This arm carries a walking machine's left leg from a pivot in front of the pilot's belly, round his side. Zero is the middle of the pivot, whose axis runs fore and aft.

The pivot is a 16 mm pin between two plates 48 mm apart, with needle bearings of 22 mm outside diameter and a 0.5 mm washer at each end. The leg's upright turning unit hangs 156 mm outward and 187 mm back; its top face, 86 mm across, is 6 mm below zero and has eight M4 threads on a 78 mm circle. The magnet on its shaft ends 16.5 mm above zero, and a sensor board, fixed by two M2.5 screws 42 mm apart, belongs 2.5 mm higher.

A crank bolts on at the same lower level, 172 to 202 mm outward and 121 to 142 mm back, and takes 2.4 kN from a push rod, which meets it 76 mm back and slopes outward and 52° down from level. A cover's bracket sits on the arm's outer face, 202 mm outward, held by two M4 screws 143 and 163 mm back and 6 mm above zero. The leg brings 1,250 N upright and 200 N m about the crosswise axis. Three a year.

The arm has to be stiff and has to bend round a person. I mill it as one piece from 38 mm of 7075-T6 plate, laid on the slant to save width. At three a year a forging tool is out of the question.

With the two washers, a 47 mm boss would fill the 48 mm between the plates, and the pivot would have no end play and could jam. So the boss is 46.9 mm long, which leaves 0.1 mm of play. It is reamed to 21.97 mm so the bearing cups press in. Behind it the neck is about 32 mm wide. There, 160 mm ahead of the leg's axis, the leg's bending moment is 1,250 N × 0.16 m + 200 N m = 400 N m. Over 32 × 38² / 6 mm³ that is 52 MPa.

Over the turning unit the underside is cut away to a 25 mm thick roof, which a 66 mm recess round the shaft's end thins to 10 mm. Its top face, 19 mm above the pivot, gives the sensor its 2.5 mm. The crank gets two M6 holes and two 6 mm dowel holes set crosswise; the dowels take the twist and the sideways 1.5 kN of the rod's thrust. The screws hold the downward 1.9 kN, which acts 66 mm ahead of the crank's rear edge and pries with 125 N m. They sit 15 and 6 mm from that edge, so tightened to 10 kN each they hold 210 N m.

The model, in CadQuery:

```python
"""Left hip arm. x runs outward, y back and z up from the point midway between the hip joints; the middle of the pivot, the brief's zero, is at (100, -187, 172)."""

import math
import cadquery as cq

HIP_X = 256
ABDUCT_X, ABDUCT_Z = 100, 172  # abduction axis, from the middle of the hip line
ENCODER_HOLES = [(-21, 0), (21, 0)]
FRONT_PLATE, BACK_PLATE = (-217, -211), (-163, -155)
ARM_Z = (ABDUCT_Z - 19, ABDUCT_Z + 19)
PITCH = {2: 0.4, 2.5: 0.45, 3: 0.5, 4: 0.7, 5: 0.8, 6: 1, 8: 1.25}
CLEARANCE = {2: 2.4, 2.5: 2.9, 3: 3.4, 4: 4.5, 5: 5.5, 6: 6.6, 8: 9}
DOWEL_PLAY = 0.02


def grid(us, vs):
    return [(u, v) for u in us for v in vs]


def outline(corners, z):
    """A closed outline at height z from corners (x, y); a third figure is a corner's radius."""
    points = [cq.Vector(c[0], c[1], 0) for c in corners]
    path = cq.Workplane("XY", origin=(0, 0, z))
    for k, (p, corner) in enumerate(zip(points, corners)):
        r = corner[2] if len(corner) > 2 else 0
        back, on = (points[k - 1] - p).normalized(), (points[(k + 1) % len(points)] - p).normalized()
        half = back.getAngle(on) / 2
        reach = r / math.tan(half)
        start, end = p + back * reach, p + on * reach
        path = path.lineTo(start.x, start.y) if k else path.moveTo(start.x, start.y)
        if r:
            middle = p + (back + on).normalized() * (r / math.sin(half) - r)
            path = path.threePointArc((middle.x, middle.y), (end.x, end.y))
    return path.close()


def tapped(body, size, plane, spots, depth):
    """A blind thread down from the plane at each spot, drilled two pitches deeper to the drill's point."""
    r, drill = size / 2, (size - PITCH[size]) / 2
    bottom = depth + 2 * PITCH[size]
    tool = (
        cq.Workplane("XZ")
        .polyline([(0, 0), (r, 0), (r, -depth), (drill, -depth), (drill, -bottom),
                   (0, -bottom - drill / math.tan(math.radians(59)))])
        .close()
        .revolve(360, (0, 0, 0), (0, 1, 0))
        .val()
    )
    return body.copyWorkplane(plane).pushPoints(spots).cutEach(lambda loc: tool.moved(loc), True)


NEEDLES = {"HK0408": (4, 8, 8, 1.6), "HK0810": (8, 12, 10, 3), "HK1616": (16, 22, 16, 14)}
CUP_PRESS = 0.03
TURN_TOP = 166
TURN_SCREWS = (39, 22.5, 360, 8)  # radius, first angle, sweep, count
ARM_BOSS = (FRONT_PLATE[1] + 0.55, BACK_PLATE[0] - 0.55)  # at each end a 0.5 washer and half of the pivot's 0.1 end play
BRACKET_FACE, COVER_BRACKET_SCREWS = 302, [(-44, 178), (-24, 178)]
CRANK_X, CRANK_Y = (272, BRACKET_FACE), (-66, -45)
CRANK_HOLES = grid((278, 296), (-60, -51))
CRANK_SCREWS, CRANK_DOWELS = CRANK_HOLES[::3], CRANK_HOLES[1:3]  # crosswise; the dowels take the twist and the sideways share of the rod's thrust


def make_left_hip_arm():
    (z0, z1), (y0, y1), face = ARM_Z, ARM_BOSS, BRACKET_FACE
    top = cq.Workplane("XY", origin=(0, 0, z1))
    hip = cq.Workplane("XY", origin=(HIP_X, 0, z1))
    pivot = cq.Workplane("XZ", origin=(ABDUCT_X, y0, ABDUCT_Z))
    side = cq.Workplane("YZ", origin=(face, 0, 0))

    arm = outline(
        [(84, y0), (130, y0, 12), (162, -176, 30), (168, -100, 60), (188, -56, 30), (262, -48, 10.5), (CRANK_X[0], CRANK_Y[0], 3), (face, CRANK_Y[0]), (face, 46, 45),
         (228, 46, 40), (160, -32, 50), (138, -92, 80), (131, y1, 10.5), (84, y1)], z0
    ).extrude(z1 - z0)

    # room for the rotation housing
    arm = arm.cut(cq.Workplane("XY").box(face - 206, 160, TURN_TOP - z0, centered=False).translate((206, -70, z0)))

    arm = arm.copyWorkplane(pivot).pushPoints([(0, 0)]).hole(NEEDLES["HK1616"][1] - CUP_PRESS)
    arm = arm.faces("<Y").edges("%CIRCLE").chamfer(0.4)

    arm = arm.copyWorkplane(hip).pushPoints([(0, 0)]).hole(30)
    arm = arm.cut(cq.Workplane("XY", origin=(HIP_X, 0, TURN_TOP)).circle(66 / 2).extrude(z1 - 10 - TURN_TOP))
    arm = arm.copyWorkplane(hip).polarArray(*TURN_SCREWS).hole(CLEARANCE[4])
    arm = arm.copyWorkplane(top).pushPoints(CRANK_SCREWS).hole(CLEARANCE[6])
    arm = arm.copyWorkplane(top).pushPoints(CRANK_DOWELS).hole(6 + DOWEL_PLAY)
    arm = tapped(arm, 2.5, hip, ENCODER_HOLES, 6)
    arm = tapped(arm, 4, side, COVER_BRACKET_SCREWS, 9)
    return arm


result = make_left_hip_arm()
```
